In a sealed underwater thruster, this shaft joins a motor to the inner magnet of a magnetic gear, at 7,000 rpm and up to 0.16 N m, in dry air. All distances are from the motor's mounting face: the motor's 4 mm shaft, with a 0.4 mm flat, ends at 15 mm; the magnet is a sleeve of 10 mm outside and 5 mm bore that must lie from 17.5 to 42.5 mm; and a small ball bearing of 3.175 mm bore supports the far end from 44.1 to 47.7 mm. A boss on the motor stands 2 mm proud and the hole round the shaft is 13 mm wide up to 17 mm, while the motor's own bearings set the position along the axis; the yearly need is 12.

The magnet must run true between close neighbours, so one turned piece carries the motor's bore, the magnet's seat and the bearing's journal. I use 316 because it is hardly magnetic and leaves the gear's field alone.

The hub is 11 mm across, which leaves 1 mm all round in the 13 mm hole, and it stops 2 mm short of the motor's boss. It is reamed 4 mm for the motor's shaft. An M3 set screw presses on the flat, and the 3.5 mm wall gives it its thread.

The hub's front face is the stop for the magnet, which is glued on to a 4.95 mm seat. At 0.16 N m that section sees about 7 MPa of shear.

The tip is 3.165 mm, an easy sliding fit in the bearing. Its shoulder stays about 0.4 mm clear of the inner ring, so the bearing steadies the shaft but never fights the motor's bearings along the axis.

The part in CadQuery (millimetres):

```python
"""Core shaft. The motor's mounting face lies at z = 68, and the distances from it run toward lower z."""

import cadquery as cq

MOTOR_SHAFT = 4
MOTOR_SHAFT_END = 52
ROLLER_AT = 24.3
PIN_D = 3.175
PIN_AT = 20.6
CORE_BORE = 5
CORE_HUB_D = 11
CORE_HUB_AT = 50.5
CORE_HUB_END = 64
SET_SCREW_AT = 58
CORE_SHAFT_OUTSIDE = [(PIN_D - 0.6, PIN_AT), (PIN_D - 0.01, PIN_AT + 0.3), (PIN_D - 0.01, ROLLER_AT), (CORE_BORE - 0.05, ROLLER_AT + 0.9),
                      (CORE_BORE - 0.05, CORE_HUB_AT), (CORE_HUB_D - 0.6, CORE_HUB_AT), (CORE_HUB_D, CORE_HUB_AT + 0.3), (CORE_HUB_D, CORE_HUB_END - 0.3), (CORE_HUB_D - 0.6, CORE_HUB_END)]
CORE_SHAFT_INSIDE = [(0, PIN_AT), (0, MOTOR_SHAFT_END), (MOTOR_SHAFT, MOTOR_SHAFT_END), (MOTOR_SHAFT, CORE_HUB_END - 0.3), (MOTOR_SHAFT + 0.6, CORE_HUB_END)]


def half_section(outside, inside):
    """The outline to revolve about z."""
    points = [(d / 2, z) for d, z in (*outside, *reversed(inside))]
    return cq.Workplane("XZ").polyline(points).close()


shaft = half_section(CORE_SHAFT_OUTSIDE, CORE_SHAFT_INSIDE).revolve(360, (0, 0, 0), (0, 1, 0))
set_screw = cq.Workplane("YZ", origin=(0, 0, SET_SCREW_AT)).circle(3 / 2).extrude(CORE_HUB_D / 2)

result = shaft.cut(set_screw)
```
